- **Function:** steadies a rigid solvent line where a flexible hose hangs from it, under the ceiling of a drum bay.
- **Datum:** the corner where the line's two axes meet. The 19.05 mm line runs horizontally to the rear, and vertically down to the hose 80 mm below; bend radius 38.
- **Ceiling:** underside 83.5 mm above the datum. A side wall stands 64.5 mm to the left or the right.
- **Obstacle:** the ceiling's edge flange hangs 23.5 mm down along that wall.
- **Load:** an operator's tug of 100 N sideways on the hose end. The line must not turn about its horizontal leg.
- **Contact:** no hard edge against the horizontal leg.
- **Air:** solvent vapour.
- **Volume:** 120 a year, for left and right walls.

One hold cannot stop the line from turning, so the hanger grips both legs. An upright sheet, 50 mm behind the corner, takes the horizontal leg in a 24 mm hole with a rubber grommet. Its foot is folded forward 62 mm and forked round the vertical leg just below the bend.

A 100 N tug at the hose end, 80 mm down, puts about 100 × 80 / 41 = 195 N on the fork. Each prong is nearly 55 mm wide in the direction of that push, so 2 mm stainless 304 is plenty. The slot is 19.5 mm wide, 0.45 more than the line.

The sheet is 129 × 125.5, which reaches the ceiling and the wall for welding to both. A notch of 6 × 26 clears the ceiling's flange. Both top corners have one, so the same laser-cut and folded piece suits either wall.

The part in build123d (millimetres):

```python
"""Suction hanger. A gusset between ceiling and liner, notched for the ceiling's flange. The line lies in its grommet, and the fork in its foot keeps the line from turning.

The origin is the middle of the sheet's rear face, with y up and z to the rear. The corner where the line's axes meet lies at (0, -20.75, -50).
"""

from build123d import *

TUBE = 50
SKIN = 1.5
HEAD = 1675
BAY_END = 1655
CEILING = HEAD + TUBE
BAY_W = BAY_END - TUBE
SIDES = (-1, 1)
HOSE_OFFSET = 614
HOSE_Y = 100
HOSE_SPAN = 124
OVERHEAD = 1640
LINE = 19.05
SUCTION_X = HOSE_OFFSET + HOSE_SPAN
HANGER_Y, HANGER_ZS, HANGER_T, HANGER_FORK, HANGER_HOLE, HANGER_NOTCH = 150, (1598, CEILING - SKIN), 2, 62, 24, (6, 26)  # it holds a suction line at its hose end
CUT = Mode.SUBTRACT
ORIGIN = [(0, 0)]


def block(xs, ys, zs, mode=Mode.ADD):
    with Locations((min(xs), min(ys), min(zs))):
        Box(*(abs(b - a) for a, b in (xs, ys, zs)), align=Align.MIN, mode=mode)


def slab(w, h, z0, z1, r=0, at=ORIGIN, mode=Mode.ADD):
    """Rectangles with corner radius r, or full-round slots, between two heights."""
    with BuildSketch(Plane.XY.offset(z0)) as outline, Locations(*at):
        if 2 * r == min(w, h):
            SlotOverall(max(w, h), min(w, h), rotation=90 * (h > w))
        elif r:
            RectangleRounded(w, h, r)
        else:
            Rectangle(w, h)
    extrude(outline.sketch, z1 - z0, mode=mode)


def holes(d, at=ORIGIN):
    with Locations(*at):
        Hole(d / 2)


def pan(w, h, t, *depths, radius=None):
    """Sheet of w x h over its outsides, face on z = 0, with flanges folded down at +x, +y, -x and -y. The inside radius is t, if none is given."""
    outer = (radius or t) + t
    back = [outer if depth else 0 for depth in depths]
    ear = [outer - t - 0.2 if depth else 0 for depth in depths]
    block((back[2] - w / 2, w / 2 - back[0]), (back[3] - h / 2, h / 2 - back[1]), (-t, 0))
    for side, depth in enumerate(depths):
        if depth:
            out, along = (h / 2, w / 2) if side % 2 else (w / 2, h / 2)
            low, high = back[side - 1] - along, along - back[side - 3]
            with BuildPart() as flange:
                with BuildSketch(Plane.XZ.offset(-high)), Locations((out - outer, -outer)):
                    Circle(outer)
                    Circle(outer - t, mode=CUT)
                    Rectangle(outer, outer, align=Align.MIN, mode=Mode.INTERSECT)
                extrude(amount=high - low)
                block((out - t, out), (low - ear[side - 1], high + ear[side - 3]), (-depth, -outer))
            add(flange.part, rotation=(0, 0, 90 * side))


w, h = BAY_W - 2 * SUCTION_X, HANGER_ZS[1] - HANGER_ZS[0]
fork, leg = LINE + 0.45, HOSE_Y - HANGER_Y
with BuildPart() as piece:
    pan(w, h, HANGER_T, 0, 0, 0, HANGER_FORK)
    holes(HANGER_HOLE, [(0, OVERHEAD - sum(HANGER_ZS) / 2)])
    slab(*[2 * size for size in HANGER_NOTCH], -HANGER_T, 0, 2, [(side * w / 2, h / 2) for side in SIDES], CUT)
    with BuildSketch(Plane.XZ.offset(h / 2)), Locations((0, leg + 2 - fork / 2)):
        SlotOverall(2 * fork, fork, rotation=90)
    extrude(amount=-HANGER_T, mode=CUT)

result = piece.part
```
